A drone's arm is held in its socket by a loose drop-in pin, and this hand lever must keep the pin down in flight and swing clear to free it. Measured from the pin's axis and the mounting face: the pin's 7 mm head ends 20.8 mm up; a 5 mm axle crosses 11 mm outboard at 13 mm height, with barrels that leave 24.3 mm between them; and 18 to 19.5 mm inboard stands a staple, 10 mm wide and 30 mm high, with shoulders at 21 mm and a hole at 23.4 mm for a spring clip. The axle's bracket has a 1.5 mm foot on the mounting face, from 3 to 19 mm outboard. The lever should stay up without being held. It sees vibration, dust and gloved fingers, but hardly any load beyond the pin's few grams. 600 a year.

Hardly any load and a need for stiffness across the fingers suggest a thin channel. I laser-cut 1 mm 5052 and bend it to 24 mm wide and 14 mm deep, which runs between the barrels with 0.3 mm of play.

Shut, the web lies on the staple's shoulders at 21 mm, 0.2 mm above the pin's head, so the pin can rise no further. The clip then passes over the web.

The staple's slot is 10.6 mm wide but 8 mm long. As the lever rises, its web also moves 3 to 4 mm toward the axle; a slot that only just cleared the 1.5 mm staple would jam.

The tail reaches 8 mm past the axle. At 121 degrees its back edge meets the bracket's foot, so the lever rests open, past upright, while both hands deal with pin and arm. The flange corners are rounded to 5 mm for the fingers.

CAD program (FreeCAD, mm):

```python
"""Lock lever. Drawn on its back: the web lies on z = 0."""

import FreeCAD as App
import Part
from FreeCAD import Vector

SHEET_T, PAN_T = 1.5, 1  # sheet is bent to an inside radius of its own thickness
AXLE_X = 11
AXLE_Z = 13
AXLE_HOLE = 5.3
STAPLE_X = -19.5
LEVER_W = 24
LEVER_TOP = 22
LEVER_H = 14
LEVER_FROM = -29
LEVER_TO = 19
LEVER_SLOT = (8, 10.6)
AFT = Vector(0, 1, 0)
EPS = 1e-4


def channel(width, height, start, end, t=SHEET_T):
    """Sheet with both edges bent up, running along x."""

    def block(w, z, r):
        box = Part.makeBox(end - start, w, height - z, Vector(start, -w / 2, z))
        bends = [e for e in box.Edges
                 if abs(e.CenterOfMass.z - z) < EPS and abs(abs(e.CenterOfMass.y) - w / 2) < EPS]
        return box.makeFillet(r, bends)

    return block(width, 0, 2 * t).cut(block(width - 2 * t, t, t))


lever = channel(LEVER_W, LEVER_H, LEVER_FROM, LEVER_TO, PAN_T)

# top corners of both sides
corners = [e for e in lever.Edges
           if abs(e.CenterOfMass.z - LEVER_H) < EPS
           and min(abs(e.CenterOfMass.x - LEVER_FROM), abs(e.CenterOfMass.x - LEVER_TO)) < EPS]
lever = lever.makeFillet(5, corners)

axle_hole = Part.makeCylinder(AXLE_HOLE / 2, LEVER_W, Vector(AXLE_X, -LEVER_W / 2, LEVER_TOP - AXLE_Z), AFT)
lever = lever.cut(axle_hole)

slot_l, slot_w = LEVER_SLOT
slot = Part.makeBox(slot_l, slot_w, PAN_T, Vector(STAPLE_X + SHEET_T + 1 - slot_l, -slot_w / 2, 0))
slot = slot.makeFillet(0.8, [e for e in slot.Edges if abs(e.CenterOfMass.z - PAN_T / 2) < EPS])
lever = lever.cut(slot)

result = lever.removeSplitter()
Part.show(result)
```
